A patient's bare forearm, up to 3 kg, rests for hours in a painted steel trough and needs a cushion there. The trough is 100 mm long, from x −12 to 88 along the forearm, and 130 mm wide inside. Its flat bottom runs into side walls through corners of 33 mm inner radius. From x 56 on, the steel stops 57° round each corner and leaves a bare rim; before that, the walls rise to a pivot.

A 38 mm strap, centred at x 14, comes in through a slot in each corner, 6 mm wide and 41.5° round, and has to pull freely. Another cushion begins at x 89. Skin contact and daily wiping wear the part, so it must be cheap to replace. 800 a year, plus spares.

A wearing part that lies on a surface curved one way can be cut flat. I use 4 mm foam with a jersey face for the skin and adhesive behind. A steel-rule die stamps the outline, and the pad is then curved over a form. An old one peels off.

It covers the trough's full length, from x −12 to 88, and leaves 1 mm to the next cushion. Its side edges go 69° round the corners, 12° past the steel rim. About 7 mm of foam therefore stands above the bare edge, where the forearm would otherwise press on it. No steel lies behind that strip, and its adhesive would catch dirt and sleeves. I therefore cover it for good with thin polyester film, cut to follow the rim from x 56 to the hand's end. The adhesive's own liner would not last there, as it is made to peel off.

At the strap, each side has a notch 47 mm wide, from the elbow end to x 35. There the foam stops 34.5° round, 1 mm short of the slot, which leaves the slot's full width open for the strap. With a notch 2.3 mm shallower, to 38.5° round, 1.3 mm of that width would lie under foam with bare adhesive, on the side that the strap is pulled against, so the strap could stick. The corner at the hand's end is rounded, as a sharp one would lift first. The notch makes two more outer corners on each side, at x −12 and at x 35; these are rounded too, to a radius of 5 mm.

The part in OpenSCAD (millimetres). This model lacks the film:

```openscad
// Forearm pad.

$fn = 192;

TRAY_T = 2;
PAD_T = 4;
TRAY_HALF = 67;
TRAY_DEPTH = 41;
TRAY_R = 35;
TRAY_X = [-12, 88];  // the trough's two ends, along the forearm
PAD_EDGE = 69;
TRAY_SLOT = 41.5;  // degrees round the corner
EAR = 8;  // how far it reaches from the pivot, along y
STRAP_W = 38;
CUFF_X = 14;

TRAY_CORNER = [TRAY_HALF - TRAY_R, TRAY_R - TRAY_DEPTH];

start = TRAY_X[0];
end = TRAY_X[1];
notch = CUFF_X + STRAP_W / 2 + 2;  // where the notch for the forearm strap ends
eps = 0.01;

// Points on an arc from angle a to angle b.
function arc(centre, radius, a, b) =
    let (steps = ceil($fn * abs(b - a) / 360))
    [for (i = [0:steps]) let (t = a + (b - a) * i / steps) centre + radius * [cos(t), sin(t)]];

// The trough's filled section, inset from the tray's outside and open to a flat top.
module trough(inset, top = EAR) {
    half = TRAY_HALF - inset;
    polygon(concat(
        [[-half, top]],
        arc([-TRAY_CORNER[0], TRAY_CORNER[1]], TRAY_R - inset, 180, 270),
        arc(TRAY_CORNER, TRAY_R - inset, 270, 360),
        [[half, top]]
    ));
}

// Places children on the plane that touches the tray's corner at that angle: x along the tray, y up the wall.
module tray_wall(angle, inward = TRAY_T / 2) {
    translate([0, TRAY_CORNER[1], TRAY_CORNER[0]])
        rotate([90 - angle, 0, 0])
            translate([0, 0, TRAY_R - inward])
                children();
}

module edge_cut() {
    // side edge, with round corners at the notch and at the hand's end
    tray_wall(PAD_EDGE, TRAY_T + PAD_T / 2)
        linear_extrude(60, center = true)
            polygon(concat(
                [[start - 5, -8], [notch, -8]],
                arc([notch + 5, -5], 5, 180, 90),
                arc([end - 7, -7], 7, 90, 0),
                [[end + 5, -7], [end + 5, 60], [start - 5, 60]]
            ));

    // notch, with a round corner at the elbow end; the foam ends 1 short of the slot
    tray_wall(TRAY_SLOT - 7)
        linear_extrude(60, center = true)
            polygon(concat(
                [[start - 5, -5]],
                arc([start + 5, -5], 5, 180, 90),
                [[notch, 0], [notch, 30], [start - 5, 30]]
            ));
}

difference() {
    translate([start, 0, 0])
        rotate([0, 90, 0])
            linear_extrude(end - start)
                difference() {
                    trough(TRAY_T);
                    trough(TRAY_T + PAD_T, EAR + eps);
                }
    edge_cut();
    mirror([0, 0, 1]) edge_cut();
}
```
